- End plate of a 15 mm stepper motor. It holds the rear shaft bearing in line with the stator and carries a flat spring that pushes on the shaft's end.
- Datum: the face against the motor, on the shaft's axis; angles anticlockwise from the terminals, seen from behind.
- Motor shell: 15 mm across. Its end has an opening of 4.9 mm radius, interrupted by five poles at −9° and every 72°, each 2.4 mm wide.
- Fixing: the plate is welded to the shell with pulsed laser spots.
- Bearing: barrel 5.035 mm across and 1.0 mm long; its 6.5 mm flange lies on the motor side.
- Spring: a disc 14.8 mm across and 0.2 mm thick, flat on the rear face. It has two 2.1 mm holes, opposite each other at 5.6 mm radius, and may sit at any angle.
- Spring force: up to 5.2 N rearward.
- The air gap is only 0.2 mm, so centring matters.
- Dry indoor use; 200,000 a year.

Centring decides this part: any offset between the shell and the bearing comes straight out of a 0.2 mm air gap. The plate locates itself in the shell's own opening.

It is stamped from 1 mm zinc-coated steel, which matches the bearing's barrel, so the bearing ends flush under the spring.

- Three half-sheared bosses, 1.5 mm across and 0.4 mm high, reach a radius of 4.89 mm in the 4.9 mm opening. They stand midway between poles, at −45°, 27° and 171°. Five gaps can't give three equal spacings.
- The bearing's seat is 5 mm, a 0.035 mm press fit. It is reamed with the plate nested on its bosses, so both share one centre.
- Two studs, 2 mm across, are half-sheared from the plate itself and spread over the spring into heads 2.5 mm across and 0.35 mm high. No loose rivets are needed.
- The rim has two small notches.

CAD program (FreeCAD, mm):

```python
"""Rear cover."""

import FreeCAD as App
import Part
from FreeCAD import Vector

BUSH_D = 5
CAN_D = 15
CLAWS, STEP_ANGLE = 5, 18
RELIEF_R = 4.9
PIP_PLAY = 0.02
COVER_T, COVER_NOTCH_W, COVER_NOTCH_L, COVER_NOTCH_ANGLE = 1, 1.2, 1.1, 60
BOSS_D, BOSS_H, BOSS_GAPS = 1.5, 0.4, (0, 1, 3)
RIVET_R, RIVET_ANGLE, HEAD_D, HEAD_H = 5.6, 83, 2.5, 0.35
STUD_D = 2
STUD_H = 0.6
CROSS_W = 0.4
LEAF_T = 0.2
CAN_PHASE = STEP_ANGLE / 2  # the shell's first pole stands at minus this angle
YOKE_PHASE = CAN_PHASE + 180 / CLAWS
BOSS_R = RELIEF_R - (BOSS_D + PIP_PLAY) / 2
BOSS_ANGLES = [gap * 360 / CLAWS - YOKE_PHASE for gap in BOSS_GAPS]
ORIGIN, X, Z = Vector(0, 0, 0), Vector(1, 0, 0), Vector(0, 0, 1)
staked = True

# disc with its notches along x, then turned to their angle
cover = Part.makeCylinder(CAN_D / 2, COVER_T)
cover = cover.cut(Part.makeCylinder(BUSH_D / 2, COVER_T))
r = COVER_NOTCH_W / 2
x_in = CAN_D / 2 - COVER_NOTCH_L
x_out = CAN_D / 2 + COVER_NOTCH_L
end = Part.Arc(Vector(x_in + r, r, 0), Vector(x_in, 0, 0), Vector(x_in + r, -r, 0)).toShape()
sides = Part.makePolygon([
    Vector(x_in + r, -r, 0),
    Vector(x_out, -r, 0),
    Vector(x_out, r, 0),
    Vector(x_in + r, r, 0),
])
notch = Part.Face(Part.Wire([end] + sides.Edges)).extrude(Vector(0, 0, COVER_T))
cover = cover.cut([notch, notch.rotated(ORIGIN, Z, 180)])
cover = cover.rotated(ORIGIN, Z, COVER_NOTCH_ANGLE)

# half-sheared bosses centre it in the can's bore, between the claws
dents, bumps = [], []
for angle in BOSS_ANGLES:
    dent = Part.makeCylinder(BOSS_D / 2, BOSS_H, Vector(BOSS_R, 0, COVER_T - BOSS_H))
    bump = Part.makeCylinder(BOSS_D / 2, BOSS_H, Vector(BOSS_R, 0, -BOSS_H))
    dents.append(dent.rotated(ORIGIN, Z, angle))
    bumps.append(bump.rotated(ORIGIN, Z, angle))

# two half-sheared studs, spread over the leaf by a cross punch
stud = Part.makeCylinder(STUD_D / 2, LEAF_T if staked else STUD_H, Vector(0, 0, COVER_T))
if staked:
    head = Part.makeCylinder(HEAD_D / 2, HEAD_H, Vector(0, 0, COVER_T + LEAF_T))
    groove = Part.makeBox(2 * HEAD_D, CROSS_W, CROSS_W, Vector(-HEAD_D, -CROSS_W / 2, -CROSS_W / 2))
    groove.rotate(ORIGIN, X, 45)
    groove.translate(Vector(0, 0, COVER_T + LEAF_T + HEAD_H))
    head = head.cut([groove.rotated(ORIGIN, Z, angle) for angle in (45, 135)])
    stud = stud.fuse(head)
stud.translate(Vector(RIVET_R, 0, 0))
hole = Part.makeCylinder(STUD_D / 2, STUD_H, Vector(RIVET_R, 0, 0))
rivet_angles = (RIVET_ANGLE, RIVET_ANGLE + 180)
holes = [hole.rotated(ORIGIN, Z, angle) for angle in rivet_angles]
studs = [stud.rotated(ORIGIN, Z, angle) for angle in rivet_angles]

cover = cover.cut(dents + holes)
cover = cover.fuse(bumps + studs).removeSplitter()

result = cover
Part.show(result)
```
